The camera of an underwater vehicle looks out through an acrylic dome. I need the piece that holds this dome on the front flange of the housing.

Datum: the flange's face, z ahead.

- Dome: its rim is 124 across and 5 thick, and stands on the flange. Ahead of the rim the dome is 116 across and curves inward.
- Seal: an O-ring in the flange, under the rim, which must stay squeezed by about a fifth.
- Flange: 140 across, with six M3 threads on a 132 mm circle, 7 deep. The stock screws are M3 × 16.

At depth the water presses the dome home with 1 MPa; at the surface only this piece holds it. Stay within 140 across and 15 ahead of the flange, or the picture suffers. One per vehicle, 25 a year, in sea water.

Water pressure seats the dome, so this is a light clamp: a ring turned from 6061-T6, drilled in a jig and hard anodised.

What matters is that it bears on the acrylic and not on the flange. The ring's underside therefore starts at z = 0.2. With its ledge at z = 5 on the rim, a 0.2 mm gap to the flange stays open, and all six screws press on the dome.

The seat is 124.6 mm across, which gives the rim 0.3 mm all round. Above the ledge the bore is 118 mm: 3 mm of rim is held, and the curved wall stays 1 mm clear.

The ring ends at z = 10, so an M3 × 16 screw reaches 6 mm into the 7 mm thread. Outside it follows the flange at 140 mm. The 3.4 mm holes leave about 2 mm of metal on either side.

The model, in CadQuery:

```python
"""Dome ring."""

import math
import cadquery as cq

CLEAR = {2: 2.4, 2.5: 2.9, 3: 3.4, 4: 4.5, 5: 5.5, 6: 6.6, 8: 9}
EDGE_BREAK, SMALL_BREAK = 0.5, 0.3
TUBE_D = 140
CAP_SCREW_R = 66
CAP_SCREWS = 6
CAP_THICK = 10
DOME_RIM_D = 124
DOME_RIM = 5
DOME_RING_BORE = 118
DOME_PLAY, DOME_GAP = 0.6, 0.2  # the ring stands off the flange, so that it always bears on the rim


def polar(radius, angle):
    return radius * math.cos(math.radians(angle)), radius * math.sin(math.radians(angle))


def spun(profile):
    """The section of a turned piece, from its corners (radius, z)."""
    return cq.Workplane("XZ").polyline(profile).close()


CAP_HOLES = [polar(CAP_SCREW_R, 360 * k / CAP_SCREWS) for k in range(CAP_SCREWS)]
DOME_SEAT_R = (DOME_RIM_D + DOME_PLAY) / 2
DOME_RING_BORES = [(DOME_SEAT_R + SMALL_BREAK, DOME_GAP), (DOME_SEAT_R, DOME_GAP + SMALL_BREAK), (DOME_SEAT_R, DOME_RIM), (DOME_RING_BORE / 2, DOME_RIM), (DOME_RING_BORE / 2, CAP_THICK)]

result = (
    spun([*DOME_RING_BORES, (TUBE_D / 2, CAP_THICK), (TUBE_D / 2, DOME_GAP)])
    .revolve(360, (0, 0, 0), (0, 1, 0))
    .faces(">Z")
    .edges()
    .chamfer(EDGE_BREAK)
    .faces(">Z")
    .workplane(origin=(0, 0, CAP_THICK))
    .pushPoints(CAP_HOLES)
    .hole(CLEAR[3])
)
```
